Rear half of the round cover on a robot's chassis; 1,000 a year. Datum: the robot's centre, at the base plate's top face.

- Matches the front half at a seam through the centre: outside radius 250 mm, from 5 mm below the datum to about 190 above.
- Its lower rim goes round the base plate's rear edge, which lies at radius 246 mm.
- Its top closes inward on a foam strip of 207.3 mm outer radius.
- M4 screws enter from behind. The frame's faces lie 98 mm back at 210 to each side, 77 and 161 up; and 156 back at 180 to each side, 19 up.
- A rear sensor sits 156 up. Two side sensors straddle the seam at that height, already clamped to the front half.
- A switch handle, 114 to the right, 150 up and 200 back, must not stand out.
- 16 mm charging contacts sit 24 to each side, 15 up, with a receiver between.
- A light ring 10 high runs round at 42 up.
- Wiped with disinfectant.

The screws, the contacts and the switch all face rearward, so I make the mould open that way too. The cover is ABS with a 3 mm wall, pulled straight back without slides.

Six screw wells run from the frame's faces out to the skin, with draft along the pull. The screw heads lie deep inside, on 3 mm floors. The top flange reaches in to radius 206, which squeezes the foam by 1.3 mm, and falls 0.55 degrees toward the rear to release.

A 50 mm round cup sinks the switch handle within the drum's outline. Three 18 mm holes pass the contacts and the receiver with 1 mm round the contacts. A groove takes the light strip and its diffuser, and notches at the seam let the leads through.

The side sensors are already clamped when this half arrives. It has half holes for them, and its inner seats lie 0.9 mm further out and lean 1.5 degrees, so the wall slides in between bezel and washer.

The part in FreeCAD (millimetres):

```python
"""Rear drum. The origin is the brief's datum; the robot's rear looks to -y, and its right lies toward +x."""

import FreeCAD as App
import Part
from FreeCAD import Vector
import math

SIDES = (1, -1)
CLEAR = {3: 3.4, 4: 4.5, 5: 5.5, 6: 6.6}  # ISO 273 medium clearance holes
WALL = 3  # of the large mouldings
INSIDE_R = WALL / 2  # of the inside corners where their walls meet
DRAFT = 0.55  # of walls that look upright or level
LEAN = math.tan(math.radians(DRAFT))
PLATE_T = 5
BASE_R = 250
PILLAR_W = 20
PILLAR_X = 210
PILLAR_Y = 88
CONTACT_X = 24
CONTACT_UP = 15
CONTACT_D = 16
SWITCH_X, SWITCH_UP, SWITCH_FACE, SWITCH_CUP, SWITCH_NECK = -114, 150, 200, 50, (28, 10)
DRUM_H = 190.5
FLANGE_R = 206
LOW_LIGHT = 42
SENSOR_UP, SENSOR_HOLE, SENSOR_RIM_D, SENSOR_RIM, SENSOR_SEAT = 156, 40.4, 51, 3, 245.5
SENSOR_FACE, SENSOR_ANGLES = BASE_R + 0.3, (0, 90, -90, 180)  # degrees from this half's middle; the last lies on the other half
BEZEL_ROOM = 0.6  # between a bezel and its rim, for the vestige of the bezel's gate
SEAT_CLEAR, SEAT_LEAD = 0.9, 1.5  # the rear half slides in between a side sensor's bezel and washer
BEZEL_D = 45
SIDE_SCREWS_UP, LUG_UP = (77, 161), 19
REAR_LUGS = [(s * 180, 156) for s in SIDES]
WELL_D = 8.2  # of the wells in which the shell screws lie
LEAD_NOTCH = 14  # how far the notch for a strip's leads runs in from the seam
DIFFUSER_R = 247.5
STRIP_R = 245.8


def turned(profile, arc=360):
    """A solid of revolution about z from (radius, z) points, where a third number rounds that corner; a part of a turn is centred on -y."""
    points = [Vector(p[0], 0, p[1]) for p in profile]
    edges = []
    start = points[0]
    for before, corner, after, p in zip(points, points[1:], points[2:] + points[:1], profile[1:]):
        if len(p) == 3:
            back = (before - corner).normalize()
            on = (after - corner).normalize()
            half = back.getAngle(on) / 2
            reach = p[2] / math.tan(half)
            middle = corner + (back + on).normalize() * (p[2] / math.sin(half) - p[2])
            edges.append(Part.makeLine(start, corner + back * reach))
            start = corner + on * reach
            edges.append(Part.Arc(corner + back * reach, middle, start).toShape())
        else:
            edges.append(Part.makeLine(start, corner))
            start = corner
    edges.append(Part.makeLine(start, points[0]))
    body = Part.Face(Part.Wire(edges)).revolve(Vector(0, 0, 0), Vector(0, 0, 1), arc)
    if arc < 360:
        body = body.rotated(Vector(0, 0, 0), Vector(0, 0, 1), -90 - arc / 2)
    return body


def rounded_rectangle(width, height, radius, z):
    """A wire with round corners, centred on the z axis."""
    x, y = width / 2 - radius, height / 2 - radius
    centres = [(x, y), (-x, y), (-x, -y), (x, -y)]
    arcs = [Part.makeCircle(radius, Vector(u, v, z), Vector(0, 0, 1), 90 * i, 90 * i + 90) for i, (u, v) in enumerate(centres)]
    edges = []
    for arc, following in zip(arcs, arcs[1:] + arcs[:1]):
        edges += [arc, Part.makeLine(arc.Vertexes[-1].Point, following.Vertexes[0].Point)]
    return Part.Wire(edges)


def drafted(size, radius, z0, z1, angle=1.0):
    """A block with round corners that has the given size at z0 and narrows toward z1."""
    inset = abs(z1 - z0) * math.tan(math.radians(angle))
    low = rounded_rectangle(size[0], size[1], radius, z0)
    high = rounded_rectangle(size[0] - 2 * inset, size[1] - 2 * inset, radius - inset, z1)
    return Part.makeLoft([low, high], True, True)


def peg(d, length, angle=1.0):
    """A round boss or core pin of diameter d at its base that narrows toward its end."""
    return Part.makeCone(d / 2, d / 2 - length * math.tan(math.radians(angle)), length)


def disc(r, height):
    """A cylinder centred on the origin."""
    return Part.makeCylinder(r, height, Vector(0, 0, -height / 2))


def front(x, out, up):
    """A place on a shell half, looking out toward -y."""
    return App.Placement(Vector(x, -out, up), App.Rotation(Vector(1, 0, 0), 90))


def about_z(angle):
    return App.Placement(Vector(0, 0, 0), App.Rotation(Vector(0, 0, 1), angle))


def placed(shape, places):
    """Copies of a shape at all the places."""
    return [shape.transformed(place.toMatrix()) for place in places]


def band_profile(depth, bottom, light):
    """(radius, z) up a shell's round wall, past the groove of its light ring; depth 0 is the outside, 1 the inside."""
    r = BASE_R - depth * WALL
    if depth:
        floor = STRIP_R - 2.6 * depth
        return [(r, bottom), (r, light - 10, *[INSIDE_R] * (depth == 1)), (floor, light - 4.5), (floor, light + 4.5), (r - 0.4 * depth, light + 10)]
    groove = [(r, -5.6), (DIFFUSER_R, -5.2), (DIFFUSER_R, -3.2), (STRIP_R, -2.9)]
    edge = [(r - WALL - 1, bottom + 0.3), (r - WALL / 2, bottom), (r, bottom + 0.18)]
    return edge + [(u, light + v) for u, v in groove + [(u, -v) for u, v in reversed(groove)]]


def drum_body(depth, bottom):
    """All of the drum that lies within a surface of its wall; inner bodies run on past the seam and the lower edge."""
    wall = band_profile(depth, bottom - 40 * bool(depth), LOW_LIGHT)
    r = BASE_R - depth * WALL
    body = turned([(0, wall[0][1]), *wall, (r, LOW_LIGHT + 11), (r, DRUM_H + 5), (0, DRUM_H + 5)], 200 if depth else 180)
    above = Part.makeBox(600, 600, 40, Vector(-300, -300, 0))
    above.Placement = App.Placement(Vector(0, 0, DRUM_H - depth * WALL), App.Rotation(Vector(1, 0, 0), DRAFT)) * above.Placement
    body = body.cut(above).removeSplitter()  # the flange falls by its draft
    if depth == 1:  # under the flange
        top = max(body.Faces, key=lambda f: f.CenterOfMass.z)
        body = body.makeFillet(INSIDE_R, [e for e in top.Edges if not isinstance(e.Curve, Part.Line)])
    return body


def screw_boss(length):
    """The tube round a screw's well, from the face that bears on the frame."""
    return peg(WELL_D + 4.4, length, -DRAFT)


def screw_well(length):
    return turned([(0, -1), (CLEAR[4] / 2, -1), (CLEAR[4] / 2, WALL), (WELL_D / 2, WALL), (WELL_D / 2 + length * LEAN, length), (0, length)])


def drum_screws(lugs):
    sides = [front(s * PILLAR_X, PILLAR_Y + PILLAR_W / 2, up) for s in SIDES for up in SIDE_SCREWS_UP]
    return sides + [front(x, out, LUG_UP) for x, out in lugs]


def lead_notches(light):
    """Where the leads of the LED strips pass the wall, at the seam."""
    return placed(drafted((12, 5.4), 1, 0, LEAD_NOTCH + 1, 3), [front(s * STRIP_R, -1, light) for s in SIDES])


def drum_half(bottom, lugs, seat, lead):
    """seat and lead: how far out the flats behind the side sensors lie at the seam, and how they lean."""
    bosses = placed(screw_boss(60), drum_screws(lugs))
    bosses += placed(
        Part.makeBox(60, 52, 10, Vector(-30, -26, 0)),  # flat seats for the side sensors' washers
        [about_z(s * (90 - lead)) * front(0, seat, SENSOR_UP) for s in SIDES],
    )
    bosses = Part.makeCompound(bosses).common(drum_body(0.5, bottom))

    half = drum_body(0, bottom).cut(drum_body(1, bottom))
    half = half.cut(Part.makeCylinder(FLANGE_R, 40, Vector(0, 0, DRUM_H - 20)))
    half = half.fuse(bosses).removeSplitter()
    half = half.cut(Part.makeBox(600, 300, 400, Vector(-300, 0, -100)))
    rim = peg(SENSOR_RIM_D + 0.5, BASE_R - SENSOR_SEAT + SENSOR_RIM, 1)
    half = half.fuse(placed(rim, [front(0, SENSOR_SEAT, SENSOR_UP)])[0]).removeSplitter()
    half = half.cut(placed(peg(BEZEL_D + 2 * BEZEL_ROOM, 10, -1), [front(0, SENSOR_FACE, SENSOR_UP)])[0])
    half = half.cut(placed(screw_well(60), drum_screws(lugs)))
    half = half.cut(placed(disc(SENSOR_HOLE / 2, 20), [about_z(a) * front(0, BASE_R, SENSOR_UP) for a in SENSOR_ANGLES[:3]]))
    return half.cut(lead_notches(LOW_LIGHT)).removeSplitter()


def switch_cup(depth):
    """Keeps the main switch's handle within the drum's round."""
    r = SWITCH_CUP / 2 + depth * WALL
    cup = turned([(0, 0), (r, 0, INSIDE_R + depth * WALL), (r + 40 * math.tan(math.radians(1)), 40), (0, 40)])
    return placed(cup, [front(-SWITCH_X, SWITCH_FACE - depth * WALL, SWITCH_UP)])[0]


cup = switch_cup(1).common(drum_body(0.5, -PLATE_T))
drum = drum_half(-PLATE_T, REAR_LUGS, SENSOR_SEAT + SEAT_CLEAR, SEAT_LEAD)
drum = drum.fuse(cup).removeSplitter()


def at_root(p):
    """Whether a point lies on the wall's inside, at the cup."""
    on_wall = abs(math.hypot(p.x, p.y) - (BASE_R - WALL)) < 0.01
    return on_wall and math.hypot(p.x + SWITCH_X, p.z - SWITCH_UP) < SWITCH_CUP / 2 + WALL + 2


root = [e for e in drum.Edges if all(at_root(v.Point) for v in e.Vertexes)]
drum = drum.makeFillet(INSIDE_R, root)  # round the cup's root, inside
drum = drum.cut(switch_cup(0))
# passes over the switch's handle and neck
drum = drum.cut(placed(disc(SWITCH_NECK[0] / 2 + 1.5, 10), [front(-SWITCH_X, SWITCH_FACE, SWITCH_UP)])[0])
# for the contacts and the dock receiver
drum = drum.cut(placed(disc(CONTACT_D / 2 + 1, 20), [front(s * CONTACT_X, BASE_R, CONTACT_UP) for s in (*SIDES, 0)]))

result = drum.removeSplitter()
Part.show(result)
```
